The encoder of a servo motor sits right behind an electromagnetic brake, and the steel motor shaft ends inside that brake. Design the piece that carries the rotation on to the encoder without leading the brake's magnetic field there.

Datum: the motor shaft's rear end face, z rearward. The shaft has a 14 H7 socket, 18 deep. From z = 2 to 10 the way leads through a fixed hole of 21. The encoder's hollow shaft has a 10 mm bore, 16 deep, starting at z = 13. A shim, 16 across and nominally 1 thick, lies in front of it to set its position. One M4 × 12 screw through the encoder's end, its head at z = 33, pulls it against the shim.

The encoder seat should run true to the socket within 0.03. Speed up to 4000 rpm, hardly any torque, −20 to 115 °C. 400 a year.

A steel extension would lead the field straight into the encoder, so this is aluminium; 7075-T6 is strong enough for a press fit and a small thread.

The plug is 14.04 mm across and 16 long. With 0.04 mm of interference it sits in the socket without screw or glue, and since aluminium grows more than steel it grips harder when hot. The socket is 2 mm deeper, so the collar's face seats on the shaft.

That collar is 20 mm across, which leaves 0.5 mm all round in the fixed hole, and ends at z = 12. The 1 mm shim on it brings the encoder to z = 13.

The nose is 9.98, a sliding fit in the encoder's bore, and ends at z = 28, 1 mm short of the bore's floor. The encoder therefore bears on the shim and never on the tip. The M4 thread is 10 deep, of which the screw uses 7.

It is turned from bar, with 0.5 mm chamfers on plug and nose.

The part in build123d (millimetres):

```python
"""Stub shaft. Aluminium, so that the brake's field doesn't reach the encoder."""

from build123d import *

PITCH = {3: 0.5, 4: 0.7, 5: 0.8, 6: 1, 8: 1.25, 16: 2}
TAP_DRILL = {3: 2.5, 4: 3.3, 5: 4.2, 6: 5, 8: 6.8, 16: 14}
TAP_RUNOUT = 3  # pitches of drilled hole under a blind thread
BRAKE_S = 528
BRAKE_L = 66
TAIL_S = 592
STUB_PLUG_D = 14
STUB_PLUG_L = 16
STUB_TIGHT = 0.04
STUB_D = 20
STUB_CHAMFER = 0.5
STUB_NOSE_D, STUB_NOSE_L, STUB_PLAY, STUB_M, STUB_THREAD = 10, 16, 0.02, 4, 10
SHIM_T = 1
CARRIER_T = 10
ENCODER_HUB_Z = 1
CARRIER_S = BRAKE_S + BRAKE_L
ENCODER_S = CARRIER_S + CARRIER_T
SHIM_S = ENCODER_S + ENCODER_HUB_Z - SHIM_T
STUB_SHOULDER = SHIM_S - TAIL_S
DOWN = (Align.CENTER, Align.CENTER, Align.MAX)


def half_section(*corners):
    """The face to revolve about Z, from (diameter, z) corners."""
    return Face(Wire.make_polygon([(d / 2, 0, z) for d, z in corners]))


def drilled_depth(size, thread):
    return thread + TAP_RUNOUT * PITCH[size]


def tapped(size, thread, mouths):
    """Blind threads under the given planes, whose normals point out of the metal."""
    with Locations(*mouths):
        Cylinder(size / 2, thread, align=DOWN, mode=Mode.SUBTRACT)
        Cylinder(TAP_DRILL[size] / 2, drilled_depth(size, thread), align=DOWN, mode=Mode.SUBTRACT)


def facing(normal, points):
    return [Plane(origin=p, z_dir=normal) for p in points]


plug, nose, tip = STUB_PLUG_D + STUB_TIGHT, STUB_NOSE_D - STUB_PLAY, STUB_SHOULDER + STUB_NOSE_L
with BuildPart() as stub:
    revolve(half_section((0, -STUB_PLUG_L), (plug - 2 * STUB_CHAMFER, -STUB_PLUG_L), (plug, STUB_CHAMFER - STUB_PLUG_L), (plug, 0), (STUB_D, 0), (STUB_D, STUB_SHOULDER),
                         (nose, STUB_SHOULDER), (nose, tip - STUB_CHAMFER), (nose - 2 * STUB_CHAMFER, tip), (0, tip)), Axis.Z)
    tapped(STUB_M, STUB_THREAD, facing((0, 0, 1), [(0, 0, tip)]))

result = stub.part
```
